Under each arm of a toy aircraft a small light board shines down through the shell. This part covers the opening and carries the board.

Datum: centre of the opening, on a flat seat inside the arm; x points outward along the arm.

- Opening: a slot with round ends, 12.2 x 4.8 mm at the seat, narrowing downward by 1 degree a side.
- The arm's outer skin lies 3.7 mm below the seat at the centre and rises outward at 13 degrees. Across the arm it rises at about 15 degrees, toward the nose on the front arms and toward the tail on the rear ones, so two of the four arms are mirror images of the other two. The part should end flush with it.
- Two pins, 1.49 mm across, stand on the seat at x = ±7.3 mm. The board, 18 x 6.4 x 0.8 mm, is pressed onto them above this part.
- A stay in the upper shell ends 2.0 mm above the seat, over the board.
- White or red light must be seen from below.
- 200,000 a year, dropped in by hand.

This is a window and a spacer in one. I mould it in clear polycarbonate, which passes both colours and survives rough landings.

A cup fills the opening with 0.25 mm play overall and the same 1 degree taper, so it drops in and centres itself. Its bottom is cut 3.7 mm deep at the centre, at 13 degrees along the arm and 15 degrees across it, the hollow's floor with it, and follows the skin within about 0.3 mm. Level across and 4.2 mm deep, it would stand about 0.5 mm proud of the skin at the centre and up to 1.4 mm along the long edge nearer the nose or tail. The tilt across the arm makes two hands, 100,000 a year of each; diagonally opposite arms take the same one. They go to the line in separate trays, for the wrong hand drops in too; it then stands about 1.5 mm proud along one long edge, where it can be seen and felt. The cup is hollow, with walls of about 1.15 mm: a solid block this deep would sink as it cooled and blur the light.

On the seat lies a flange of the board's own length and width, 18 x 6.4 mm. It is 1.15 mm thick; with the 0.8 mm board this makes 1.95 mm and leaves 0.05 mm under the stay. Two 1.74 mm holes clear the pins. The board grips the pins and holds the flange down, so the lens needs no glue.

The model, in OpenSCAD:

```openscad
// Light lens. A clear cup whose bottom follows the arm's skin: it rises outward along the arm, and to one side across it. Its flange stands on z = 0.

$fn = 96;

PLAY = 0.25;  // of a slip fit between two mouldings
BITE = 0.09;
LENS_L = 12;
LENS_W = 4.6;
LENS_DEPTH = 3.7;
LENS_SLOPE = 13;  // along the arm
LENS_TILT = 15;  // across the arm
HAND = 1;  // the bottom rises toward +y; -1 gives the other hand, which rises toward -y
LENS_T = 1.15;
LIGHT_L = 18;
LIGHT_W = 6.4;
LIGHT_PIN = 7.3;
LIGHT_HOLE = 1.4;
LIGHT_PIN_D = LIGHT_HOLE + BITE;  // the board is pressed on, and holds the lens down
eps = 0.01;

// length and width are those at the tip
module stadium(length, width, tip, root, draft) {
    grow = (root - tip) * tan(draft);
    hull()
        for (side = [-1, 1])
            translate([side * (length - width) / 2, 0, tip])
                cylinder(h = root - tip, r1 = width / 2, r2 = width / 2 + grow);
}

// keeps what lies above the sloping bottom
module above_slope(depth) {
    intersection() {
        children();
        multmatrix([
            [1, 0, 0, 0],
            [0, 1, 0, 0],
            [tan(LENS_SLOPE), HAND * tan(LENS_TILT), 1, -depth],
            [0, 0, 0, 1]
        ])
            translate([-LIGHT_L / 2, -LIGHT_L / 2, 0])
                cube(LIGHT_L);
    }
}

module hollow() {
    above_slope(LENS_DEPTH - LENS_T - 0.07)
        stadium(LENS_L - 2 * LENS_T - PLAY, LENS_W - 2 * LENS_T - PLAY, -7, LENS_T + 1, 1);
}

module flange() {
    linear_extrude(LENS_T)
        difference() {
            offset(r = 1.5)
                square([LIGHT_L - 2 * 1.5, LIGHT_W - 2 * 1.5], center = true);
            for (side = [-1, 1])
                translate([side * LIGHT_PIN, 0])
                    circle(d = LIGHT_PIN_D + PLAY);
        }
}

module lens() {
    difference() {
        union() {
            above_slope(LENS_DEPTH)
                stadium(LENS_L - PLAY, LENS_W - PLAY, -7, eps, 1);
            flange();
        }
        hollow();
    }
}

lens();
```
